A battery pack of two round cells, 98 g, must sit in a household robot without rattling, though packs vary by a few tenths of a millimetre. The pack is 68 mm long, 37.5 mm wide and 19 mm high; its underside is flat over the middle 18.5 mm of its width and curves up beyond. A strap holds it down at a height that leaves 1.4 mm between pack and floor, and this part fills that gap. Ribs surround the pack's outline on the floor. The robot bumps into furniture all day and may be dropped a short way. 100,000 a year.

Something springy has to take up the packs' tolerance and still press hard enough to stop movement. A pad of foam 2 mm thick, squeezed to 1.4 mm, does both.

At that squeeze the foam presses with about 30 kPa. Over the pack's flat, 58 x 18.5 mm, that makes about 32 N, while the pack weighs 1 N. Knocks from furniture don't lift it off, and the strap's load stays modest.

The pad measures 58 x 27.5 mm, 5 mm inside the pack's outline on every side, so it clears the ribs even when laid by hand. Its long edges reach under the curve of the cells, where they are hardly squeezed.

It is cut from self-adhesive sheet with 2 mm corners and stuck to the floor, so that it stays put while the pack is lowered in.

CAD program (FreeCAD, mm):

```python
"""Battery pad."""

import FreeCAD as App
import Part
from FreeCAD import Vector

PACK_L = 68
PACK_W = 37.5
PAD_T = 2


def centred(w, h, z0, z1, r):
    """A block centred on the z axis, with its upright edges rounded."""
    block = Part.makeBox(w, h, z1 - z0, Vector(-w / 2, -h / 2, z0))
    upright = [e for e in block.Edges if e.BoundBox.ZLength > (z1 - z0) / 2]
    return block.makeFillet(r, upright)


result = centred(PACK_L - 10, PACK_W - 10, 0, PAD_T, r=2)
Part.show(result)
```
